A servo motor's position sensor sits in a round room at the rear of the motor. We need the lid. Sizes are from the joint face.

- The room's mouth is a 78 mm bore, 6 mm deep, in a flat face 86 mm square with its corners cut back.
- Threads for four M4 screws stand at (±32, ±32) from the axis.
- The sensor, 36 mm across, ends 0.2 mm inside the joint face and must not be touched. Leads beside it need a 70 mm opening.
- Keep out dust and splashing water (IP54) at up to 125 °C.
- Some of the leads carry 400 V, so the lid must be earthed. The motor's joint face is bare metal for this.
- The lid may add 6 mm to the motor's length, screw heads included.
- Service staff must be able to lift it off after years in place, without harming the seal.
- 12,000 a year.

The lid carries no load, so it can be thin, and 12,000 a year pay for a pressure die. I cast it in A380, with the screw holes cast in, and turn only the joint side.

It is 4.5 mm thick behind the joint, with a 2.2 mm floor that stays 2.5 mm clear of the sensor. A spigot 77.92 mm across and 5 mm long enters the bore. Its groove holds a 1.5 mm O-ring of FKM, since NBR hardens at 125 °C, and squeezes it by 0.3 mm, or 20%. Inside, the spigot opens to 72 mm for the leads, which still leaves 1.9 mm of metal under the groove.

The corners are lowered by 2.2 mm, so low-headed M4 screws end flush, on 2.3 mm of metal. A sealed spigot sticks, so two notches 6 mm wide and 1.5 mm deep in one edge of the joint face take a screwdriver. They lie outside the bore and cannot reach the ring. The outside has 2.3° of draft, and the finish is powder coat, on the outside only. The joint face and the spigot must stay bare: the face earths the lid, and a coat of 0.06 mm a side would take 0.12 mm where the spigot has 0.08 mm of play.

The part in CadQuery (millimetres):

```python
"""Rear cover.

z = 0 is the motor's mounting face, so the joint face lies at z = -157.5. The spigot points toward +z, and the motor's top toward +y.
"""

from math import radians, sqrt, tan
import cadquery as cq

FRAME = 87
HALF = FRAME / 2
SHIELD_END = -157.5
REAR_Z = -162
REAR_PAD, REAR_BEAD = 32, 4.5
PAD_EDGE_R, BEAD_ROOT_R = 2, 1.5
REAR_INSET = 0.5
STOCK, COVER_STOCK = 1, 0.5
MID_DRAFT = 3
SHORT_DRAFT = 4
CAST_R = 1.5
LEAD_IN = 0.5
M4_CLEAR = 4.5
COVER_PLAY = 0.08
COVER_SEAT_D = 78
CORD_GROOVE_W = 2
CORD_GROOVE_DEPTH = 1.2
COVER_CORD_Z = -155
COVER_SPIGOT_END, COVER_BORE, COVER_WALL = -152.5, 72, 2.2
EAR_D = 9.6
EAR_DEPTH = 2.2
PRY_X, PRY_W, PRY_H, PRY_DEPTH = 20, 6, 1.5, 3.5


def lean(depth, angle):
    """How far a wall of that draft moves over its depth."""
    return abs(depth) * tan(radians(angle))


def turned(points):
    """A closed section in the XZ plane, revolved about the z axis."""
    return cq.Workplane("XZ").polyline(points).close().revolve(360, (0, 0, 0), (0, 1, 0))


def body_outline(pad, bead, z, inset=0):
    """The section of the body: a cross of four pads with a bead in each corner."""
    half, side, edge_r = HALF - inset, pad - inset, PAD_EDGE_R - inset
    reach = bead + BEAD_ROOT_R
    root = pad + sqrt(reach**2 - BEAD_ROOT_R**2)
    share = (bead - inset) / reach
    bead_x, bead_y = pad + (root - pad) * share, pad + BEAD_ROOT_R * share
    corner = [
        (half, side - edge_r), (half - edge_r, side), (root, side), (bead_x, bead_y),
        (bead_y, bead_x), (side, root), (side, half - edge_r), (side - edge_r, half),
    ]
    outline = cq.Workplane("XY", origin=(0, 0, z)).moveTo(half, edge_r - side)
    for c, s in ((1, 0), (0, 1), (-1, 0), (0, -1)):
        p = [(c * x - s * y, s * x + c * y) for x, y in corner]
        outline = (
            outline.lineTo(*p[0])
            .tangentArcPoint(p[1], relative=False)
            .lineTo(*p[2])
            .tangentArcPoint(p[3], relative=False)
            .tangentArcPoint(p[4], relative=False)
            .tangentArcPoint(p[5], relative=False)
            .lineTo(*p[6])
            .tangentArcPoint(p[7], relative=False)
        )
    return outline.close().val()


def spigot_cut(d, play, face, end, cord_z):
    """What the lathe takes off a joint face, its spigot and the O-ring groove."""
    r = (d - play) / 2
    root, z0, z1 = d / 2 - CORD_GROOVE_DEPTH, cord_z - CORD_GROOVE_W / 2, cord_z + CORD_GROOVE_W / 2
    return turned([(FRAME, face), (r, face), (r, z0), (root, z0), (root, z1), (r, z1), (r, end - LEAD_IN), (r - LEAD_IN, end),
                   (r - 6, end), (r - 6, end + 2 * STOCK), (FRAME, end + 2 * STOCK)])


COVER_SCREWS = [(i * REAR_PAD, j * REAR_PAD) for i, j in ((1, 1), (-1, 1), (-1, -1), (1, -1))]


def pry_notches():
    """Two notches in the underside of the cover's joint face, outside the seal, take a screwdriver."""
    notch = cq.Sketch().rect(PRY_W, 2 * PRY_DEPTH).vertices().fillet(1)
    joint = cq.Plane(origin=(0, 0, SHIELD_END + COVER_STOCK), xDir=(1, 0, 0), normal=(0, 0, -1))
    return (
        cq.Workplane(joint)
        .pushPoints([(PRY_X, HALF - REAR_INSET), (-PRY_X, HALF - REAR_INSET)])
        .placeSketch(notch)
        .extrude(COVER_STOCK + PRY_H, taper=7)
    )


def cover_casting():
    front, lip, inside = SHIELD_END + COVER_STOCK, COVER_SPIGOT_END + COVER_STOCK, REAR_Z + COVER_WALL
    spigot_r, seat = COVER_SEAT_D / 2 + COVER_STOCK, REAR_Z + EAR_DEPTH

    body = cq.Solid.makeLoft(
        [
            body_outline(REAR_PAD, REAR_BEAD, front, REAR_INSET),
            body_outline(REAR_PAD, REAR_BEAD, REAR_Z, REAR_INSET + lean(front - REAR_Z, 2.3)),
        ],
        True,
    )
    casting = cq.Workplane(obj=body).faces("<Z").edges().fillet(0.8)

    spigot = turned([(0, front), (spigot_r + lean(lip - front, MID_DRAFT), front), (spigot_r, lip), (0, lip)])
    dish = turned([(0, lip), (COVER_BORE / 2, lip), (COVER_BORE / 2 - lean(lip - inside, SHORT_DRAFT), inside), (0, inside)])
    casting = casting.union(spigot).cut(dish.faces("<Z").edges().fillet(CAST_R))

    # The corners are lowered for the screw heads
    screw = turned([
        (0, REAR_Z), (EAR_D / 2 + lean(EAR_DEPTH, 7), REAR_Z), (EAR_D / 2, seat),
        (M4_CLEAR / 2, seat), (M4_CLEAR / 2 + lean(front - seat, 6), front), (0, front),
    ])
    for x, y in COVER_SCREWS:
        casting = casting.cut(screw.translate((x, y, 0)))
    return casting.cut(pry_notches())


result = cover_casting().cut(
    spigot_cut(COVER_SEAT_D, COVER_PLAY, SHIELD_END, COVER_SPIGOT_END, COVER_CORD_Z)
)
```
